The shoulder of a robot arm has an opening in its side, with motor leads and a bearing behind it. It needs a lid that a technician can take off.

Datum: the shoulder axis, with u along the link away from the base and v across it.

- The joint face is flat, 96 from the link's middle plane. Its rim is 82 in radius about the axis and runs back to u = -128. A lead clamp at u = -48 stands 18.4 above the face.
- M3 threads, 7 deep, at (-90, -74), (-90, 55), (0, ±78) and (67.5, ±39).
- A soft foam gasket 1.5 thick lies between and should be squeezed by a third, however hard the screws are pulled.
- The outside runs on from the link's curved skin without a ledge that could catch a hose.
- Carbon dust and spray, IP54. No load beyond handling.
- 50 a year; no money for a mould.

The curved skin and the small number settle the process: printed PA12 needs no tool and follows the link's surface directly. The shell is 3 mm thick and 28 deep, which clears the lead clamp by about 5 mm, and is painted with the arm.

Six screws hold it. A printed stop round each hole, 5.8 mm wide, wouldn't hold the gap: an M3 at its usual 1.2 N m pulls with about 2,000 N, which would put some 120 MPa on the stop's 16 mm2, and PA12 yields at about 45 MPa. Each hole is therefore 5 mm wide and takes a pressed-in steel sleeve, 5 x 3.2 and 4 long, which reaches from the recess's floor to the casting and stands 1 mm proud of the rim. The screw's force goes through the sleeve, and the foam is left at 1 mm, two thirds of its free thickness. On the sleeve's 11.6 mm2 the 2,000 N make about 170 MPa; mild steel yields at 235, and cast aluminium takes about 200 under a screw's seat.

The screw's head, 5.7 mm wide, overlaps the sleeve by only 0.35 mm, so the sleeves are also glued in with epoxy, and the foam can't push the cover off them. At (-90, 55) the nylon outside the sleeve thins to about 0.3 mm at the recess's floor, but it carries none of the screw's force.

The screw heads sit in 7.5 mm recesses, 4 mm above the casting. An M3 x 10 then reaches 6 mm into the 7 mm thread. Bosses of 11 mm carry the recesses inside the hollow. At u = -90 the skin slopes off so fast that a cap head, 3 mm high, stands about 2 mm out of it, where a hose could catch. The screws therefore have button heads to ISO 7380, 1.65 mm high, which stay within about 0.3 mm of the skin.

Near the base end the link's skin meets the joint plane at a very flat angle, and the rim would run out to a feather edge. Two arcs trim it back there to a land of about 1 mm.

The model, in CadQuery:

```python
"""Column idle cover. X = u + 400 and Z = v + 25; Y runs out from the link's middle plane, with the joint face at 96."""

import math
import cadquery as cq

SHOULDER_UP = 400
DRAFT = 1.5
COLUMN_ROWS = ((196, -94, 94, 94, 0.55), (245, -93, 97, 99, 0.62), (300, -79, 106, 113, 0.82), (355, -66, 113, 123, 0.96), (SHOULDER_UP, -65, 115, 125, 1))
FACE, START, SCREW_X = 96, 272, 310
COVER_WALL = 3
COVER_SEAT = 4
GASKET_GAP = 1
# Each hole takes a steel sleeve, 5 x 3.2 and 4 long, pressed and glued in, that stops on the casting; each recess takes an M3 button head, ISO 7380
COVER_INSET, COVER_BOSS, COVER_HOLE, COVER_RECESS, COVER_ANGLES = 3.3, 10, 5, 7.5, (-90, -30, 30, 90)
COVER_TRIMS = (((272, -38), (296, -50), (330, -57)), ((272, 52), (300, 79), (336, 100)))


def even(rows, count=24):
    """Rows at even steps, on curves that never overshoot the given ones and run level into the barrel."""
    steps = [math.hypot(b[0] - a[0], max(abs(v - u) for u, v in zip(a[1:4], b[1:4]))) for a, b in zip(rows, rows[1:])]
    rates = [[(v - u) / h for u, v in zip(a, b)] for a, b, h in zip(rows, rows[1:], steps)]
    slopes = [rates[0], *([2 * p * q / (p + q) if p * q > 0 else 0 for p, q in zip(a, b)] for a, b in zip(rates, rates[1:])), [rates[-1][0], 0, 0, 0, 0]]
    out = []
    for i in range(count):
        s, k = i * sum(steps) / (count - 1), 0
        while k < len(steps) - 1 and s > steps[k]:
            s, k = s - steps[k], k + 1
        t, h = min(s / steps[k], 1), steps[k]
        out.append(tuple((1 + 2 * t) * (1 - t) ** 2 * a + t * (1 - t) ** 2 * h * p + t * t * (3 - 2 * t) * b + t * t * (t - 1) * h * q
                         for a, b, p, q in zip(rows[k], rows[k + 1], slopes[k], slopes[k + 1])))
    return out


def quarters(row):
    """The four curves of a row's section; they lean in from the parting, y = 0, by the draft."""
    x, low, high, wide, full = row
    mid, half, lean = (low + high) / 2, (high - low) / 2, math.tan(math.radians(DRAFT)) * full * wide
    curve = [(0, half), (full * wide, half - lean), (wide, full * (half - lean)), (wide, 0)]
    return [cq.Edge.makeBezier([cq.Vector(x, sy * y, mid + sz * z) for y, z in curve[::sy * sz]])
            for sy, sz in ((1, 1), (1, -1), (-1, -1), (-1, 1))]


def half_height(row, y):
    """Half the height of a row's section at y."""
    curve = quarters(row)[0]
    return min((curve.positionAt(k / 400) for k in range(401)), key=lambda p: abs(p.y - y)).z - (row[1] + row[2]) / 2


def skin(rows):
    """A smooth solid along X through the rows; a barrel closes the end round the joint's Y axis."""
    stations = even(rows)
    trunk = cq.Solid.makeLoft([cq.Wire.assembleEdges(quarters(row)) for row in stations])

    x, low, high = stations[-1][:3]
    mid, edges = (low + high) / 2, quarters(stations[-1])
    base = cq.Edge.makeLine(edges[0].endPoint(), edges[3].startPoint())
    half = cq.Face.makeFromWires(cq.Wire.assembleEdges([edges[3], edges[0], base]))
    barrel = cq.Solid.revolve(half, 180.0, cq.Vector(x, 0, mid), cq.Vector(x, 1, mid))

    # leave out the flat faces where the trunk meets the barrel
    faces = [face for face in trunk.Faces() + barrel.Faces() if abs(face.Center().x - x) > 1]
    return cq.Workplane(obj=cq.Solid.makeSolid(cq.Shell.makeShell(faces)).fix())


def inset(rows, wall):
    return tuple((x, low + wall, high - wall, wide - wall, full) for x, low, high, wide, full in rows)


def cover_screws():
    """(x, z) of the cover's screws, just inside its outline."""
    def reach(row):
        return half_height(row, FACE + COVER_SEAT) - COVER_INSET

    row = min(even(COLUMN_ROWS, 400), key=lambda r: abs(r[0] - SCREW_X))
    spots = [(SCREW_X, round((row[1] + row[2]) / 2 + way * reach(row), 1)) for way in (-1, 1)]
    x, low, high = COLUMN_ROWS[-1][:3]
    radius = round(reach(COLUMN_ROWS[-1]), 1)
    return spots + [(x + radius * math.cos(math.radians(a)), (low + high) / 2 + radius * math.sin(math.radians(a))) for a in COVER_ANGLES]


def cover_zone(x, y):
    return cq.Workplane("XY", origin=(x, y, -200)).box(SHOULDER_UP + 150 - x, 200 - y, 400, centered=False)


def pins(d, y, spots):
    """Cylinders from y out to 200."""
    return cq.Workplane("XZ", origin=(0, y, 0)).pushPoints(spots).circle(d / 2).extrude(-(200 - y))


spots = cover_screws()

hollow = (
    skin(inset(COLUMN_ROWS, COVER_WALL))
    .intersect(cover_zone(START + GASKET_GAP + COVER_WALL, FACE - 2))
    .cut(pins(COVER_BOSS + 1, 0, spots))
)

cover = (
    skin(COLUMN_ROWS)
    .intersect(cover_zone(START + GASKET_GAP, FACE + GASKET_GAP))
    .cut(hollow)
)

for start, middle, end in COVER_TRIMS:
    trim = (
        cq.Workplane("XZ")
        .moveTo(*start)
        .threePointArc(middle, end)
        .lineTo(start[0], end[1])
        .close()
        .extrude(200, both=True)
    )
    cover = cover.cut(trim)

result = (
    cover
    .cut(pins(COVER_HOLE, 0, spots))
    .cut(pins(COVER_RECESS, FACE + COVER_SEAT, spots))
)
```
